Design the wheel that drives a robot's track belt at 27 m/min when its shaft turns at 60 rpm. The belt is a T10 timing belt, 95 mm wide, with a guide rib 10 mm wide and 6 mm high along its middle; the shaft is 17 mm with a 5 × 5 × 56 key that stands 2 mm proud, carries 28 N m at peak, and clamps the wheel between two 22 mm faces 64 mm apart, evenly about the belt's middle. Measured from that middle plane, a fixed housing 80 mm across comes within 44.5 mm on one side, with a 46 mm boss to 33.5 mm, and a 62 mm holder comes within 40.5 mm on the other; the wheel runs wet and gritty, should be light, and is needed 300 times a year.

At 60 rpm, 27 m/min is 450 mm a turn, which is 45 teeth of 10 mm. Aluminium pulley bar is sold with that toothing, so a sawn length needs only milling, a reamed bore and a broached keyway. Anodising protects it from the wet.

The rim is as wide as the belt, 95 mm, and would strike the fixed housing and holder. So both sides are dished to 130 mm diameter, down to a 4 mm web with eight 19 mm holes. This also takes off about 3 kg.

The rib's groove is 11 mm wide and 7 mm deep, deeper than the 5.7 mm rim. A ring 17 mm wide, reaching in to 120 mm diameter, backs it with 3.7 mm of metal.

The hub is 64 mm long to fill the clamp. At peak the key presses with 28,000 / 8.5 = 3,290 N on 2 × 51 mm, or 32 MPa, which aluminium bears. A 32 mm hub leaves 5.2 mm over the keyway.

CAD program (build123d, mm):

```python
"""Drive wheel."""

import math
from functools import cache
from build123d import *

TEETH = 45
WHEEL_R = 70.7
TRACK_W = 95
TOOTH_GAP = (3.6, 2.6, 25)  # T10 pulley to DIN 7721: floor of the gap, depth, flank angle
GROOVE_W = 11
GROOVE_H = 7
DISH_D = 130
WEB_T = 4
DRIVE_HUB_D = 32
HUB_L = 64
RING_D, RING_W = 120, 17  # backs the guide groove
WHEEL_HOLES, WHEEL_HOLE_D, WHEEL_HOLE_R = 8, 19, 46
BORE = 17
KEY = 5
KEY_ROOM = 2.3
LEAD_IN = 0.5


def polar(length, angle, start=(0, 0)):
    return (start[0] + length * math.cos(math.radians(angle)), start[1] + length * math.sin(math.radians(angle)))


def outline(points, radius=0, plane=Plane.XY):
    """A polygon with rounded corners."""
    area = sum(a[0] * b[1] - a[1] * b[0] for a, b in zip(points, [*points[1:], points[0]]))
    with BuildSketch(plane) as sketch:
        Polygon(*(points if area > 0 else points[::-1]), align=None)
        if radius:
            fillet(sketch.vertices(), radius)
    return sketch.sketch


def half_section(points):
    """The half section (radius, height) of a piece that is turned about z."""
    return outline(points, plane=Plane.XZ)


def solid_section(line):
    return half_section([(0, line[0][1]), *line, (0, line[-1][1])])


def bore_section(d, low, high):
    """A through bore with a lead-in at each mouth."""
    return solid_section([(d / 2 + LEAD_IN, low), (d / 2, low + LEAD_IN), (d / 2, high - LEAD_IN), (d / 2 + LEAD_IN, high)])


def toothed_bar():
    """Section of T10 pulley bar."""
    floor, depth, flank = TOOTH_GAP
    root = (WHEEL_R - depth, floor / 2)
    side = [root, polar(2 * depth, flank, root)]
    with BuildSketch() as section:
        Circle(WHEEL_R)
        with PolarLocations(0, TEETH):
            add(outline(side + [(x, -y) for x, y in side[::-1]]), mode=Mode.SUBTRACT)
    return section.sketch


def wheel_blank(hub_d):
    """The wheel before its bore and keyway: toothed rim, guide groove, two dishes, a pierced web and the hub."""
    dish = [(0, HUB_L / 2), (hub_d / 2, HUB_L / 2), (hub_d / 2, WEB_T / 2), (RING_D / 2, WEB_T / 2), (RING_D / 2, RING_W / 2), (DISH_D / 2, RING_W / 2), (DISH_D / 2, TRACK_W / 2), (0, TRACK_W / 2)]
    with BuildPart() as wheel:
        extrude(toothed_bar(), TRACK_W / 2, both=True)
        for side in (-1, 1):
            revolve(half_section([(r, side * z) for r, z in dish]), Axis.Z, mode=Mode.SUBTRACT)
        revolve(half_section([(WHEEL_R - GROOVE_H + r, z) for r, z in ((0, -GROOVE_W / 2), (GROOVE_H + 1, -GROOVE_W / 2), (GROOVE_H + 1, GROOVE_W / 2), (0, GROOVE_W / 2))]), Axis.Z, mode=Mode.SUBTRACT)
        with PolarLocations(WHEEL_HOLE_R, WHEEL_HOLES, 180 / WHEEL_HOLES):
            Hole(WHEEL_HOLE_D / 2)
    return wheel.part


@cache
def make_drive_wheel():
    """The key presses on the aluminium hub with 32 MPa at peak torque."""
    with BuildPart() as wheel:
        add(wheel_blank(DRIVE_HUB_D))
        revolve(bore_section(BORE, -HUB_L / 2, HUB_L / 2), Axis.Z, mode=Mode.SUBTRACT)
        Box(BORE / 2 + KEY_ROOM, KEY, HUB_L, align=(Align.MIN, Align.CENTER, Align.CENTER), mode=Mode.SUBTRACT)
    return wheel.part


result = make_drive_wheel()
```
